Needed: the upper of a walking toy's foot, one design for left and right, 200,000 a year. All places are from the ankle axis, in the foot's middle.

- The sole meets it 23 mm below. The outline there is 56 × 95.5 mm with 20 mm corners, from 44.5 mm ahead to 51 mm behind.
- Two 8.2 mm posts on the sole rise 2 mm above that joint, 18 mm to each side and 1 mm behind. Each has a recess in its top, 5.4 mm across and 1 mm deep, and a 2.6 × 8 mm tapping screw that stands 6.4 mm out of the recess's floor.
- Roller axles of 2 mm, with 14 mm wheels from 13.8 mm out, lie in open notches in the sole, 25 mm ahead and 29 mm behind, 21 mm below. They must not lift out.
- The leg lever's hub, 6.6 mm across and 18 mm long, turns on a 3 mm pin at the ankle. Its shank, about 9 mm wide, rises from there; 6 mm above the axis it reaches from 1.5 to 8.5 mm behind it.
- A levelling bar, 2 mm thick with a 7.2 mm eye, turns on a second 3 mm pin 16.5 mm behind and 1.5 mm above. It lies 3.2 to 5.2 mm to one side, which differs between left and right.
- The leg tilts 8 degrees each way; its rear edge comes down to 8.6 mm below the axis, 30 mm back.
- A child may pull with 70 N at the ankle.

Two pins need walls on both sides of the hub, so a hollow instep 22 mm wide rises from a low shoe. It is one ABS moulding with 1.6 mm walls. Two side slides form the pin holes and the decorative bolts, which only step down outwards so that the slides can leave.

The holes are 2.97 mm, tight on the 3 mm pins. Where the pins go in, a 0.4 mm lead-in leaves 1.2 mm of the wall, so half of a 70 N pull gives 35/(3 × 1.2) = 9.7 MPa there; ABS yields near 40 MPa. The hub goes in through the top behind the instep and slides forward under it, so the opening is longer than the hub needs. A slot on each side lets either bar in, which makes one foot serve both legs. Ribs 0.4 mm from the bar's outer face, repeated on the other side, carry its thin pin close to the load.

The shoe's top slopes down to the heel and clears the leg's rear edge. More ribs end 0.05 mm above the axles and keep them in their notches. Two bosses take the sole's screws.

The part in build123d (millimetres):

```python
"""Foot. It faces -y. The origin is on the ground in the foot's middle, 28 mm below the ankle axis and 7 mm behind it."""

import math
from functools import cache
from build123d import *

WALL, RIB, DRAFT, RIB_DRAFT, PLAY, LEAD_IN = 1.6, 1.3, 1.0, 0.6, 0.2, 0.4
PILOT_D = 2.05
CLEAR_D = 2.9
PILOT_DEPTH = 20
BOSS_D, WELL_D, WELL_BORE, SPIGOT, WELL_FLOOR = 5.2, 8.2, 5.5, 1.0, 1.6
THROUGH = 45  # ribs and posts are drawn this far from the seam, and end at the skin
ANKLE_Z = 28
HIP_Y, BAR_Y, BAR_RISE = -7, 9.5, 1.5  # the body's weight stays between the lever's and the bar's pivots, so both keep to one side of their play
PIN_D = 2
SHAFT_D = 3
POST_GRIP = 0.03
LEVER_Y = (-5.5, 6.5)
ANKLE_HUB_D = 6.6
LEVER_HUB = 18
BAR_T = 2
BAR_EYE = 7.2
BAR_X = 3.2
FOOT_W, TOE_Y, FOOT_R = 56, -51.5, 20
HEEL_Y = 44  # long enough to stand on 10 degrees with the torso turned about and the arms out
SOLE_TOP = 5
FOOT_TOP = 20.5
FOOT_SLOPE = 4.5
FOOT_EDGE = 9
BLOCK_W, BLOCK_ARC, BLOCK_TOP, SADDLE_Z, SADDLE_Y = 22, [(-39, 26), (-34, 37.5), (-22, 44)], 44, 34, 17
NUT_Y, NUT_Z, NUT_SOCKET, NUT_WASHER, NUT_HEXAGONS = -19, 33, 3, (13.2, 11.6), [(16.4, 9.2), (18.8, 8)]  # reach and width; they only step down, for the slides
BLOCK_CHAMFER = 0.8
AXLES = (-32, 22)
WHEEL_D = 14
AXLE_RIB_X = 11.8
FOOT_SCREWS, AXLE_RIB_L = [(-18, -6), (18, -6)], 7


def lean(height, angle=DRAFT):
    return abs(height) * math.tan(math.radians(angle))


def polar(r, angle, about=(0, 0)):
    return about[0] + r * math.cos(math.radians(angle)), about[1] + r * math.sin(math.radians(angle))


def drafted(outline, plane, h0, h1, draft=DRAFT):
    """A prism from height h0 to h1 over the plane. outline(grow) gives its section, which grows by the draft on the way."""
    return Solid.make_loft([plane.offset(h) * outline(grow) for h, grow in ((h0, 0), (h1, math.copysign(lean(h1 - h0, abs(draft)), draft)))], ruled=True)


def block(plane, u0, u1, v0, v1, h0, h1, draft=DRAFT):
    return drafted(lambda g: Wire.make_polygon([(u0 - g, v0 - g), (u1 + g, v0 - g), (u1 + g, v1 + g), (u0 - g, v1 + g)]), plane, h0, h1, draft)


def prism(sketch, plane, h0, h1, draft=DRAFT):
    """A sketch of lines and arcs, extruded from h0 to h1; it grows by the draft on the way."""
    with BuildPart() as body:
        extrude(plane.offset(h0) * sketch.face(), amount=abs(h1 - h0), dir=plane.z_dir * math.copysign(1, h1 - h0), taper=-draft)
    return body.part


def hexagon(across, at=(0, 0), angle=0):
    with BuildSketch() as sketch:
        with Locations(at):
            RegularPolygon(across / 2, 6, major_radius=False, rotation=angle)
    return sketch.sketch


def rounded(at, width, height, radius):
    with BuildSketch() as sketch:
        with Locations(at):
            RectangleRounded(width, height, radius)
    return sketch.sketch


def post(plane, at, d, h0, h1, draft=DRAFT):
    """A round post or core pin, d across at h0."""
    place = Plane(plane.from_local_coords((*at, h0)), plane.x_dir, plane.z_dir * math.copysign(1, h1 - h0))
    if not draft:
        return Solid.make_cylinder(d / 2, abs(h1 - h0), place)
    return Solid.make_cone(d / 2, d / 2 + math.copysign(lean(h1 - h0, abs(draft)), draft), abs(h1 - h0), place)


def depth_of(form, plane, side, at):
    """How far the skin stands from the parting plane at that place."""
    start = plane.from_local_coords((*at, 0))
    return max((point - start).dot(plane.z_dir * side) for point, _ in form.find_intersection_points(Axis(start, plane.z_dir * side)))


def hollow(outside, room, ribs=()):
    """A shell: the outside, less the room that its ribs and bosses leave free."""
    with BuildPart() as free:
        add(room)
        for rib in ribs:
            add(rib, mode=Mode.SUBTRACT)
    with BuildPart() as shell:
        add(outside)
        add(free.part, mode=Mode.SUBTRACT)
    return shell.part


def screw_post(plane, side, at, takes_head, joint=0.0):
    """The boss that a screw bites in, or the well that takes its head. They meet at `joint`, measured into the boss's half."""
    if takes_head:
        return post(plane, at, WELL_D, -side * joint, side * THROUGH, RIB_DRAFT)
    return post(plane, at, BOSS_D, side * (joint - SPIGOT), side * THROUGH, RIB_DRAFT)


def finish_screw_post(outside, plane, side, at, takes_head, joint=0.0):
    """Adds what stands past the seam, and cores the post."""
    tip = -joint if takes_head else joint - SPIGOT
    if tip < 0:
        add(post(plane, at, WELL_D if takes_head else BOSS_D, side * tip, 0, RIB_DRAFT))
    if takes_head:
        add(post(plane, at, BOSS_D + 0.2, side * (tip + SPIGOT), side * (tip - 0.1), 8), mode=Mode.SUBTRACT)
        add(post(plane, at, CLEAR_D, side * tip, side * (tip + 4), 0), mode=Mode.SUBTRACT)
        add(post(plane, at, WELL_BORE, side * (tip + SPIGOT + WELL_FLOOR), side * 60, RIB_DRAFT), mode=Mode.SUBTRACT)
    else:
        floor = min(min(depth_of(outside, plane, side, polar(1.2, a, at)) for a in (0, 90, 180, 270)) - 1.6, tip + PILOT_DEPTH)
        add(post(plane, at, PILOT_D + 0.08, side * (tip - 0.2), side * floor, -RIB_DRAFT), mode=Mode.SUBTRACT)


def add_lead_in(plane, at, d, mouth, way):
    """A chamfer round a hole's mouth; way points out of the hole."""
    add(post(plane, at, d, mouth - way * LEAD_IN, mouth + way * 0.05, 45), mode=Mode.SUBTRACT)


@cache
def foot_form(wall=0.0):
    floor = SOLE_TOP - 2 * bool(wall)
    with BuildPart() as shoe:
        with BuildSketch(Plane.XY.offset(floor)):
            add(foot_plan(wall))
        extrude(amount=30, taper=3)
        split(bisect_by=Plane((0, 0, FOOT_TOP - wall), z_dir=(0, lean(1, FOOT_SLOPE), 1)), keep=Keep.BOTTOM)
        fillet(shoe.faces().sort_by(Axis.Z)[-1].edges(), FOOT_EDGE - wall)
    with BuildPart() as instep:
        (y0, z0), (y1, z1), (y2, z2) = BLOCK_ARC
        with BuildSketch(Plane.YZ):
            with BuildLine():
                rise = Line((y0 + wall - 0.6, 12), (y0 + wall, z0))
                arc = ThreePointArc(rise @ 1, (y1 + 0.75 * wall, z1 - 0.65 * wall), (y2, z2 - wall))
                Polyline(arc @ 1, (-11 - wall, BLOCK_TOP - wall), (-7 - wall, SADDLE_Z - wall), (SADDLE_Y - wall - 0.5, SADDLE_Z - wall), (SADDLE_Y - wall, 12), rise @ 0)
            make_face()
        extrude(amount=BLOCK_W, both=True)
        add(block(Plane.XY, wall - BLOCK_W / 2 - 0.5, BLOCK_W / 2 + 0.5 - wall, -60, 60, 0, 50, -DRAFT), mode=Mode.INTERSECT)
        if not wall:
            chamfer(instep.edges().filter_by(lambda edge: abs(edge.center().X) > 1 and edge.center().Y < BLOCK_ARC[2][0] + 6 and edge.center().Z > 13), BLOCK_CHAMFER)
    with BuildPart() as form:
        add([shoe.part, instep.part])
        for way in () if wall else (1, -1):
            add(post(Plane.YZ, (NUT_Y, NUT_Z), NUT_WASHER[1], way * NUT_WASHER[0], way * (BLOCK_W / 2 - 1), 2))
            for reach, across in NUT_HEXAGONS:
                add(prism(hexagon(across, (NUT_Y, NUT_Z), 30), Plane.YZ, way * reach, way * BLOCK_W / 2, 2))
            add(post(Plane.YZ, (NUT_Y, NUT_Z), NUT_SOCKET, way * (BLOCK_W / 2 + 0.5), way * BLOCK_W, 2), mode=Mode.SUBTRACT)
    return form.part


def foot_plan(inward=0.0):
    return rounded((0, (TOE_Y + HEEL_Y) / 2), FOOT_W - 2 * inward, HEEL_Y - TOE_Y - 2 * inward, FOOT_R - inward)


SOLE_PLANE, FOOT_JOINT = Plane.XY.offset(SOLE_TOP), 2
ANKLE_PINS = [(HIP_Y, ANKLE_Z), (BAR_Y, ANKLE_Z + BAR_RISE)]


def saddle_opening():
    """The lever's hub goes in behind the instep and is slid forward under it; a slot on each side suits the left and the right bar."""
    low, behind_hub = SADDLE_Z - WALL - 0.5, HIP_Y + ANKLE_HUB_D + 1
    with BuildSketch() as plan:
        add(rounded((0, (HIP_Y + behind_hub) / 2), LEVER_HUB + 2 * PLAY, behind_hub - HIP_Y, 0.5))
        add(rounded((0, (HIP_Y + LEVER_Y[1]) / 2), 2 * (BAR_X + BAR_T + PLAY), LEVER_Y[1] - HIP_Y, 0.5))
        for way in (1, -1):
            add(rounded((way * (BAR_X + BAR_T / 2), BAR_Y), BAR_T + 2 * PLAY, BAR_EYE + 1.8, 0.5))
    return prism(plan.sketch, Plane.XY, low, SADDLE_Z + 0.5, 0)


ribs = [screw_post(SOLE_PLANE, 1, at, False, FOOT_JOINT) for at in FOOT_SCREWS]
for way in (1, -1):
    # these hold the axles down in the sole's notches, and carry the bar's pin close to the bar
    ribs += [block(Plane.XY, *sorted((way * AXLE_RIB_X, way * (AXLE_RIB_X + RIB))), y - AXLE_RIB_L / 2, y + AXLE_RIB_L / 2, WHEEL_D / 2 + PIN_D / 2 + 0.05, 26, RIB_DRAFT) for y in AXLES]
    x = BAR_X + BAR_T + 2 * PLAY
    ribs.append(block(Plane.XY, *sorted((way * x, way * (x + RIB))), BAR_Y - 4.5, SADDLE_Y, ANKLE_Z + BAR_RISE - 4.5, 40, RIB_DRAFT))
with BuildPart() as shell:
    add(hollow(foot_form(), foot_form(WALL), ribs))
    add(saddle_opening(), mode=Mode.SUBTRACT)
    for at in FOOT_SCREWS:
        finish_screw_post(foot_form(), SOLE_PLANE, 1, at, False, FOOT_JOINT)
    for at in ANKLE_PINS:
        add(post(Plane.YZ, at, SHAFT_D - POST_GRIP, -BLOCK_W, BLOCK_W, 0), mode=Mode.SUBTRACT)
        add_lead_in(Plane.YZ, at, SHAFT_D - POST_GRIP, BLOCK_W / 2, 1)

result = shell.part
```
